A chain tensioner needs a fixed point to push against. An upright M16 bolt on each side of the machine moves a shaft's slide up and down. One nut above this part and one below hold the bolt in place.

The bolt's axis is the datum. The face of an 8 mm steel side plate lies 30 mm to one side of it, and the part is welded there. On the other side keep within 25 mm of the axis. The returning chains pass 76 mm behind it.

When the conveyor jams, the chains lift the shaft with 3.7 kN, shared by the two bolts: 1.85 kN up on each part, through the lower nut. The nuts are 24 mm across flats. Dry indoor air with some chain oil. Two a machine, 80 a year.

This is a short cantilever: 1.85 kN at 30 mm from the weld. I make it a flat lug in S235, laser-cut from 12 mm plate and welded to the side plate on edge.

The lug is 40 mm wide. At the weld the moment is 1,850 x 30 = 55.5 N m, and the section has 40 x 12² / 6 = 960 mm³, so the stress is 58 MPa. That leaves room for an uneven pull between the two sides.

The bolt passes through a 17.5 mm hole, and the nuts bear on the plate round it. From the side plate the lug runs 48 mm, to 18 mm beyond the bolt's axis. The nut's corners reach 14 mm, so they bear fully on the lug.

A folded bracket would need a bend and gain nothing at this load. The lug is powder-coated after welding.

CAD program (FreeCAD, mm):

```python
"""Fixed lug."""

import FreeCAD as App
import Part
from FreeCAD import Vector

BLOCK_T = 12
SIDE_PLATE_X = 478  # inner face
JACK_X = 448
LUG_X = 430
LUG_W = 40
CLEAR = {4: 4.5, 6: 6.6, 8: 9, 10: 11, 12: 13.5, 14: 15.5, 16: 17.5}

plate = Part.makeBox(
    SIDE_PLATE_X - LUG_X, LUG_W, BLOCK_T, Vector(LUG_X - JACK_X, -LUG_W / 2, 0)
)
bore = Part.makeCylinder(CLEAR[16] / 2, BLOCK_T)

result = plate.cut(bore)
Part.show(result)
```
